- Closes the rear of a robot's foot and carries all its incoming connectors. They are wired on the bench before the plate is fitted.
- Datum: centre of the plate, seen from outside, y up.
- The foot has six M4 threads at x = ±65, y = 0 and ±49. Its window is 116 × 80 mm with corner radii of 6.5 mm, centred at y = -4; everything behind the plate must pass it. The flat face round it is 146 mm wide and 113 mm high.
- Power socket: housing 114 × 43 mm, insert 84 × 34 mm, four M4 screws at 103 × 32 mm.
- Round sockets with M20 and M16 threads; their plugs are 28 and 21 mm across, the larger lock nut 24 mm across flats.
- Two M12 air unions, 14 mm across flats.
- The plate must be earthed from inside by an M4 stud.
- Plugs are pushed in and pulled by hand, indoors. 800 a year.

Everything here is a hole in a flat sheet, so the plate is laser cut from 2 mm DC01 steel, 142 × 108 mm, and powder coated. Masking keeps it bare round the earth stud and under the sockets and nuts, so that they make contact.

The power socket is nearly as wide as the window and takes the lower half, centred at y = -23. Its screw nuts just pass the window's lower corners. The round connectors share one row at y = 22. The M20 socket sits at x = 43, where its lock nut, 27.7 mm across corners, clears the window's side by 1.1 mm, but its top by only 0.1 mm if a corner points up. The plate's screw holes have 0.25 mm of play each way, which can use that up, so the nut must be tightened with a flat upward; that leaves 2 mm above it. The M16 socket is at x = -1, and the air unions are at x = -30 and -49.

The 28 mm plug then clears the power housing by 9.5 mm. The earth stud stands between the two round sockets, at x = 20.

The model, in CadQuery:

```python
"""Connector plate."""

import cadquery as cq

CLEAR = {2.5: 2.9, 3: 3.4, 4: 4.5, 5: 5.5, 6: 6.6, 12: 14}
BUTTON_THREAD = (12, 1)
PANEL = 2
REAR_PLATE = (142, 108)
REAR_SCREWS = (130, 49)
POWER_AT, POWER_CUTOUT, POWER_SCREWS = (0, -23), (86, 35), (103, 32)  # bulkhead housing, size 16 B
SIGNAL_AT, USER_AT, AIR_AT = (43, 22), (-1, 22), ((-30, 22), (-49, 22))
PLATE_STUD_AT = (20, 8)
M23_THREAD = (20, 1.5)
M17_THREAD = (16, 1)


def corners(width, length, middle=(0, 0)):
    return [(middle[0] + i * width / 2, middle[1] + j * length / 2) for i, j in ((1, 1), (-1, 1), (-1, -1), (1, -1))]


def rear_screws():
    width, step = REAR_SCREWS
    return [(way * width / 2, k * step) for way in (1, -1) for k in (-1, 0, 1)]


def rounded_plate(width, length, radius, middle=(0, 0)):
    return (
        cq.Workplane("XY")
        .center(*middle)
        .rect(width, length)
        .extrude(PANEL)
        .edges("|Z")
        .fillet(radius)
    )


body = rounded_plate(*REAR_PLATE, 3).cut(rounded_plate(*POWER_CUTOUT, 2, POWER_AT))

body = body.faces(">Z").workplane(origin=(0, 0, PANEL))
for spots, d in ((rear_screws() + corners(*POWER_SCREWS, POWER_AT), CLEAR[4]), ([SIGNAL_AT], M23_THREAD[0] + 0.3), ([USER_AT], M17_THREAD[0] + 0.3),
                 (AIR_AT, BUTTON_THREAD[0] + 0.3), ([PLATE_STUD_AT], 4)):
    body = body.pushPoints(spots).hole(d)

result = body
```
